The front of a reception robot's base is a black horizontal roller of 86 mm radius, with a 2.5 mm wall. An opening in it, 80 mm wide and reaching from 38 mm below the roller's axis to 3 mm above, needs an insert that continues the round face and holds two sensors looking straight ahead on the middle line. One is a sonar, 12 mm below the axis, with a body 21 mm across and 18 mm long and a 23 mm flange, 1.5 mm thick. The other is a docking receiver 4 mm across, 30 mm below the axis. Behind the skin, the roller offers two bosses for 2.9 mm thread-forming screws. They lie 47 mm either side of the middle and 16 mm below the axis, and their rear faces are 73 mm ahead of it. Shoes and trolleys strike the shell around the insert, so both sensors should sit back from the surface. Yearly need: 150.

A round face, a recess and two cross-bores in one small piece, at 150 a year, suit sintered PA12, black like the shell.

The face keeps the 86 mm radius and leaves a 0.4 mm seam all round. A niche 38 mm wide is sunk into it. In the niche stands a 25 mm wide holder, tied to the side walls by two 6 mm stubs. The sonar's front ends up about 5.7 mm behind the roller's surface.

The sonar's bore is 21.5 mm, which leaves 0.25 mm all round for printing tolerance and glue; the flange stops on the holder's face. The receiver gets a 4.5 mm bore, with a slot below it open to the niche's floor.

Two 2.5 mm ears reach out behind the shell to the bosses. The panel therefore goes in from inside, and no screw shows. Beside the niche the body is left solid back to the ears' rear face.

The model, in CadQuery:

```python
"""Sensor panel. The insert in the roller's front: a niche with the middle sonar and the docking receiver.

The origin lies in the middle plane, 78 mm below the roller's axis; the robot faces -y.
"""

import cadquery as cq


def pairs(*points):
    """Each point on the left and on the right of the middle plane."""
    return [(side * p[0], *p[1:]) for p in points for side in (-1, 1)]


WALL = 2.5
SEAM = 0.4
FIT = 0.25
CLEAR = {2: 2.4, 2.5: 2.9, 3: 3.4, 4: 4.5, 5: 5.5, 6: 6.6, 2.2: 2.6, 2.9: 3.4, 3.5: 4}  # clearance holes
ROLLER_R = 86
ROLLER_Z = 78
SONAR_D = 21
SONAR_Z = 66
PANEL_W, PANEL_Z0, PANEL_Z1, NICHE_W, NICHE_Z0, NICHE_Z1 = 80, 40, 81, 38, 43.5, 78
NICHE_Y, PANEL_SONAR_Y, HOLDER_W, TRUNNION_D, RECEIVER_Z, RECEIVER_D = -66, -78, 25, 6, 48, 4
PANEL_SCREWS = pairs((47, -73, 62))


def block(x0, x1, y0, y1, z0, z1):
    return cq.Workplane(origin=((x0 + x1) / 2, (y0 + y1) / 2, (z0 + z1) / 2)).box(
        abs(x1 - x0), abs(y1 - y0), abs(z1 - z0)
    )


half, gap = PANEL_W / 2, SEAM
ear = PANEL_SCREWS[1]

# A cylinder on the roller's axis
p = cq.Workplane("YZ", origin=(0, 0, ROLLER_Z)).circle(ROLLER_R).extrude(half - gap, both=True)
p = p.intersect(block(-half, half, -ROLLER_R - 1, NICHE_Y + WALL, PANEL_Z0 + gap, PANEL_Z1 - gap))
for side in (-1, 1):
    p = p.cut(block(side * (NICHE_W / 2 + WALL), side * half, ear[1] + WALL, 0, 0, ROLLER_R))
    p = p.union(block(side * (half - 2), side * (ear[0] + 5), ear[1], ear[1] + WALL, ear[2] - 6, ear[2] + 6))

p = p.cut(block(-NICHE_W / 2, NICHE_W / 2, -ROLLER_R - 1, NICHE_Y, NICHE_Z0, NICHE_Z1))
p = p.union(block(-HOLDER_W / 2, HOLDER_W / 2, PANEL_SONAR_Y, NICHE_Y, NICHE_Z0, NICHE_Z1))

# the holder's trunnions, in one with the panel
trunnions = (
    cq.Workplane("YZ", origin=(0, PANEL_SONAR_Y + TRUNNION_D / 2 + 1, SONAR_Z))
    .circle(TRUNNION_D / 2)
    .extrude(NICHE_W / 2, both=True)
)
p = p.union(trunnions)

for z, d in ((SONAR_Z, SONAR_D), (RECEIVER_Z, RECEIVER_D)):
    p = p.cut(cq.Workplane("XZ", origin=(0, PANEL_SONAR_Y, z)).circle(d / 2 + FIT).extrude(-20))
p = p.cut(
    block(-RECEIVER_D / 2 - FIT, RECEIVER_D / 2 + FIT, PANEL_SONAR_Y, PANEL_SONAR_Y + 2, NICHE_Z0, RECEIVER_Z)
)

screws = (
    cq.Workplane("XZ", origin=(0, ear[1], 0))
    .pushPoints([(x, z) for x, y, z in PANEL_SCREWS])
    .circle(CLEAR[2.9] / 2)
    .extrude(-WALL)
)
result = p.cut(screws)
```
